This tube is the pressure hull and backbone of an underwater inspection vehicle for 300 m (3.0 MPa outside); 40 are needed a year. Lengths run aft from the front dome ring's face. Cemented PVC collars with 158.1 mm sockets take its ends at 23 to 33 and 453 to 463, and a 139.8 mm aluminium plug with an O-ring slides in from the stern. Flat-rooted PVC arms, 70 x 40 mm, sit 81.5 mm from the axis on both sides, centred at 84, 190 and 417, with 25.9 mm spigots at 84, 187.7 and 408.2. The two front arms also lead lamp wires in, through 4.5 mm holes at 65. Connector blocks 44 mm wide lie at 45° on both shoulders from 49 to 172, 81 mm from the axis, and their connectors' M10 stems enter the hull at 72. A handle with feet 25 mm wide, at 180 to 205 and 291 to 326 on top, lifts 400 N. Two M10 ports enter the keel at 190 and 380, and a cable connector the starboard side at 320.

External pressure sets the wall, and the cemented neighbours set the material. PVC pipe of 168.3 mm, bored to 140, leaves 14.15 mm. As a long tube it buckles at about 847 × (14.15/77.1)³ = 5.2 MPa, against 3.0.

The pipe is bored right through, because raw pipe is too uneven for an O-ring, and each mouth opens to 141.8 mm, which at the stern leads the ring in. The ends are turned to 158 mm for the collars.

Flats are then milled for the arms, blocks and ports. They leave 11.5 mm under the arms and 11 mm under the blocks. The handle's feet sink into blind mortises, so cement holds them on floor and sides, but only 8.5 mm of wall remains there. That is the place to watch in a pressure test. Screws for the blocks and the starboard connector's keeper end in six blind M3 holes, so none can leak.

The part in CadQuery (millimetres):

```python
"""Hull tube."""

import math
import cadquery as cq

GLUE = 0.05  # bond line
PITCH = {2: 0.4, 2.5: 0.45, 3: 0.5, 4: 0.7, 5: 0.8, 6: 1, 8: 1.25, 10: 1.5}
CLEAR = {2: 2.4, 2.5: 2.9, 3: 3.4, 4: 4.5, 5: 5.5, 6: 6.6, 10: 10.2}
PORT_D = 10
LENGTH = 486  # between the faces of the two dome rings
HULL_R = 168.3 / 2  # 6 inch schedule 120 pipe
HULL_BORE_R = 70  # bored right through, just past the largest bore that such pipe has
COLLAR_END = 33
TUBE_END, SPIGOT_R = 23, 79  # the tube's ends reach into the collars
HULL_OUTSIDE = [(SPIGOT_R - 1, TUBE_END), (SPIGOT_R, TUBE_END + 1), (SPIGOT_R, COLLAR_END), (HULL_R, COLLAR_END)]
HULL_INSIDE = [(HULL_BORE_R + 0.9, TUBE_END), (HULL_BORE_R, TUBE_END + 2.5)]  # leads the stern cap's O-ring in
LEVEL_NIPPLE_Z = 52  # where the arms hold level thrusters, from the propeller end of the thruster's housing
KNEE = 35.5
ARM_W = 70
ARM_SEAT = 81.5
ARM_SPIGOT_D = 26
BOW_Y, FORWARD_Y, AFT_Y = 84, 190, 417
FORWARD_CAN_Y, AFT_CAN_Y, SPLAY = 215, 471, 30
LAMP_WIRE_D = 4.5
LAMP_WAY_Y = 65  # the lamps' wires enter the hull here, ahead of the front arms' spigots
SHOULDER = 45
BLOCK_SEAT = 81
BLOCK_FROM = 49
BLOCK_TO = 172
BLOCK_SCREWS = [(16.5, 57), (-16.5, 164)]
BLOCK_TAP = 6
STEM_Y = 72
SOCKET_W = 22
SOCKET_TO = 83
PLUG_TO = 115
KEEPER_L = 9
KEEPER_SCREW_X = 12
KEEPER_TAP = 7.5
KEEPER_Y = PLUG_TO + 0.1 + KEEPER_L / 2
SOCKET_SINK, RECESS_CORNER = 2.5, 3  # each bulkhead connector lies in a recess that keeps it from turning
TAIL_PORT_ANGLE, TAIL_PORT_Y, TAIL_PORT_SEAT = -115, 320, 82  # ahead of the aft arm and below it, with room to draw the plug
PAD_SEAT, VENT_Y, DEPTH_Y = 83, 190, 380  # flats for the two ports in the keel
HANDLE_FROM = 180
HANDLE_TO = 326
HANDLE_W = 25
GRIP_FROM = 205
GRIP_TO = 291
HANDLE_EDGE = 6
HANDLE_FOOT = 78.5  # both feet are cemented into blind mortises
SIDES = (1, -1)


def sin(degrees):
    return math.sin(math.radians(degrees))


def cos(degrees):
    return math.cos(math.radians(degrees))


def on_hull(angle, y, r):
    """On the hull, at an angle from the top toward port, with z pointing outward."""
    return cq.Workplane(cq.Plane((r * sin(angle), y, r * cos(angle)), (cos(angle), 0, -sin(angle)), (sin(angle), 0, cos(angle))))


KNEES_Y = [
    BOW_Y,
    FORWARD_CAN_Y + KNEE * sin(SPLAY) - LEVEL_NIPPLE_Z * cos(SPLAY),
    AFT_CAN_Y - KNEE * sin(SPLAY) - LEVEL_NIPPLE_Z * cos(SPLAY),
]
TAIL_BLOCK = (TAIL_PORT_ANGLE, TAIL_PORT_Y - STEM_Y, TAIL_PORT_SEAT + SOCKET_SINK)
KEEPER_SCREWS = [(s * KEEPER_SCREW_X, KEEPER_Y) for s in SIDES]
HANDLE_FEET = [(HANDLE_FROM, GRIP_FROM), (GRIP_TO, HANDLE_TO)]
FLATS = [*[(90 * s, y - ARM_W / 2 - 0.2, y + ARM_W / 2 + 0.2, ARM_SEAT) for s in SIDES for y in (BOW_Y, FORWARD_Y, AFT_Y)],  # angle, from, to, height
         *[(SHOULDER * s, BLOCK_FROM - 0.2, BLOCK_TO + 0.2, BLOCK_SEAT) for s in SIDES], *[(180, y - 11, y + 11, PAD_SEAT) for y in (VENT_Y, DEPTH_Y)]]


def drilled(size, depth):
    """Full-diameter depth of the tap drill under a blind thread."""
    return round(depth + 1.6 * PITCH[size], 1)


def tapped(places, size, depth):
    """A blind thread below each place's z = 0."""
    thread = places.circle(size / 2).extrude(-depth)
    drill = places.circle((size - PITCH[size]) / 2).extrude(-drilled(size, depth))
    return thread.union(drill)


def sunk(places, d, depth):
    return places.circle(d / 2).extrude(-depth)


def rounded(width, height, radius):
    return cq.Sketch().rect(width, height).vertices().fillet(radius)


rear = [(r, LENGTH - y) for r, y in (*HULL_OUTSIDE[::-1], *HULL_INSIDE)]
tube = (
    cq.Workplane(cq.Plane((0, 0, 0), (cos(SHOULDER), 0, -sin(SHOULDER)), (sin(SHOULDER), 0, cos(SHOULDER))))
    .polyline([*HULL_OUTSIDE, *rear, *HULL_INSIDE[::-1]])
    .close()
    .revolve(360, (0, 0, 0), (0, 1, 0))
)

for angle, start, end, height in FLATS:
    tube = tube.cut(on_hull(angle, (start + end) / 2, height).rect(60, end - start).extrude(10))

for start, end in HANDLE_FEET:
    mortise = rounded(HANDLE_W + 2 * GLUE, end - start + 2 * GLUE, HANDLE_EDGE + GLUE)
    tube = tube.cut(on_hull(0, (start + end) / 2, HANDLE_FOOT).placeSketch(mortise).extrude(10))

# Takes a bulkhead connector's body
recess = rounded(SOCKET_W + 0.2, SOCKET_TO - BLOCK_FROM - 1 + 2 * RECESS_CORNER, RECESS_CORNER + 0.1)
recess_y = TAIL_PORT_Y - STEM_Y + (BLOCK_FROM + 1 + SOCKET_TO) / 2
tube = tube.cut(on_hull(TAIL_PORT_ANGLE, recess_y, TAIL_PORT_SEAT).placeSketch(recess).extrude(10))

for s in SIDES:
    for y in KNEES_Y:
        tube = tube.cut(sunk(on_hull(90 * s, y, ARM_SEAT), ARM_SPIGOT_D, 20))
    tube = tube.cut(sunk(on_hull(90 * s, LAMP_WAY_Y, ARM_SEAT), LAMP_WIRE_D, 20))
    tube = tube.cut(sunk(on_hull(SHOULDER * s, STEM_Y, BLOCK_SEAT), CLEAR[PORT_D], 20))
    tube = tube.cut(tapped(on_hull(SHOULDER * s, 0, BLOCK_SEAT).pushPoints(BLOCK_SCREWS), 3, BLOCK_TAP))

tube = tube.cut(sunk(on_hull(*TAIL_BLOCK).pushPoints([(0, STEM_Y)]), CLEAR[PORT_D], 20))
tube = tube.cut(tapped(on_hull(*TAIL_BLOCK).pushPoints(KEEPER_SCREWS), 3, KEEPER_TAP))

for y in (VENT_Y, DEPTH_Y):
    tube = tube.cut(sunk(on_hull(180, y, PAD_SEAT), PORT_D, 20))

result = tube
```
